- Turns a push rod's stroke into the closing of one finger of an underwater gripper. One part must serve both fingers, turned half round about the rod's axis.
- Datum: a fixed 4 mm pivot pin, in a fork 12.2 mm wide.
- Finger: a 4 mm pin 50 mm ahead, in a like fork.
- Rod: a 4 mm pin 20 mm to the side, across a tongue 4 mm thick in the fork's middle. It moves straight, from 1.8 mm back to 11.9 mm ahead.
- The rod pushes and pulls 315 N at most, shared by two cranks.
- A parallel link, 9 mm wide, pivots 13 mm to the other side.
- Pool water. 20 a year.

The rod's pin moves straight while the crank swings, so their distance grows from 20 to 23.3 mm at 31° open. A slot with centres from 19.5 to 23.5 mm takes this up.

The arm to the rod is 3.9 mm thick and starts 2.1 mm off the middle. The second crank, turned half round, then passes on the tongue's other side, each with 0.1 mm clearance. The long limb fills the forks at 12 mm and gives its pins a wide bearing.

Both limbs are 9 mm wide. With the jaws open the parallel link comes within 11.2 mm, centre to centre, which leaves 2.2 mm.

The worst bending is in the short arm at full opening: 183 N x 18.8 mm / 53 mm³ = 65 MPa. 7075 carries that easily and anodises hard against wear.

It is milled in two steps, with slot and reamed pivots, then faced to thickness.

CAD program (build123d, mm):

```python
"""Bell crank."""

from build123d import *

ROD_TONGUE = 4
INNER_X = 20
LINK_LENGTH = 50
LINK_WIDTH = 9
LINK_T = 12
PIN_D = 4
CRANK_STEP = ROD_TONGUE / 2 + 0.1


def chamfered(corners):
    """The corners of a half section as points of the XZ plane, chamfers cut."""
    spots, points = [Vector(c[0] / 2, 0, c[1]) for c in corners], []
    for k, corner in enumerate(corners):
        near = (spots[k - 1], spots[(k + 1) % len(spots)])
        points += [spots[k] + (p - spots[k]).normalized() * corner[2] for p in near] if len(corner) > 2 else [spots[k]]
    return points


def half_section(corners):
    return Face(Wire.make_polygon(chamfered(corners)))


def outline(corners, plane=Plane.XY):
    """A closed outline through (x, y) or (x, y, radius) corners."""
    with BuildSketch() as sketch:
        Polygon(*[c[:2] for c in corners], align=None)
        for x, y, radius in (c for c in corners if len(c) > 2):
            fillet(sketch.vertices().sort_by_distance((x, y, 0))[0], radius)
    face = sketch.face()
    return plane * (face if face.normal_at().Z > 0 else -face)


def facing(point, way):
    """The mouth of a hole in a face that looks along way."""
    return Location(Plane(point, x_dir=(0, 1, 0) if way[0] else (1, 0, 0), z_dir=way))


def cut_round(corners):
    add(Solid.revolve(half_section(corners), 360, Axis.Z), mode=Mode.SUBTRACT)


def plain_hole(d, depth, above=0):
    cut_round([(0, above), (d, above), (d, -depth), (0, -depth)])


with BuildPart() as crank:
    with BuildSketch(Plane.XZ):
        with Locations((0, LINK_LENGTH / 2)):
            SlotCenterToCenter(LINK_LENGTH, LINK_WIDTH, rotation=90)
    extrude(amount=LINK_T / 2, both=True)
    with BuildSketch(Plane.XZ.offset(-LINK_T / 2)):
        arm = LINK_WIDTH / 2
        add(outline([(0, -arm), (0, arm + 6), (-arm, arm + 6), (-arm, arm, 3.2), (-INNER_X - 8, arm, 4), (-INNER_X - 8, -arm, 4)]))
        with Locations((-INNER_X - 1.5, 0)):
            SlotCenterToCenter(4, PIN_D + 0.06, mode=Mode.SUBTRACT)
    extrude(amount=LINK_T / 2 - CRANK_STEP)
    with Locations([facing((0, LINK_T / 2, z), (0, 1, 0)) for z in (0, LINK_LENGTH)]):
        plain_hole(PIN_D + 0.03, LINK_T)

result = crank.part
```
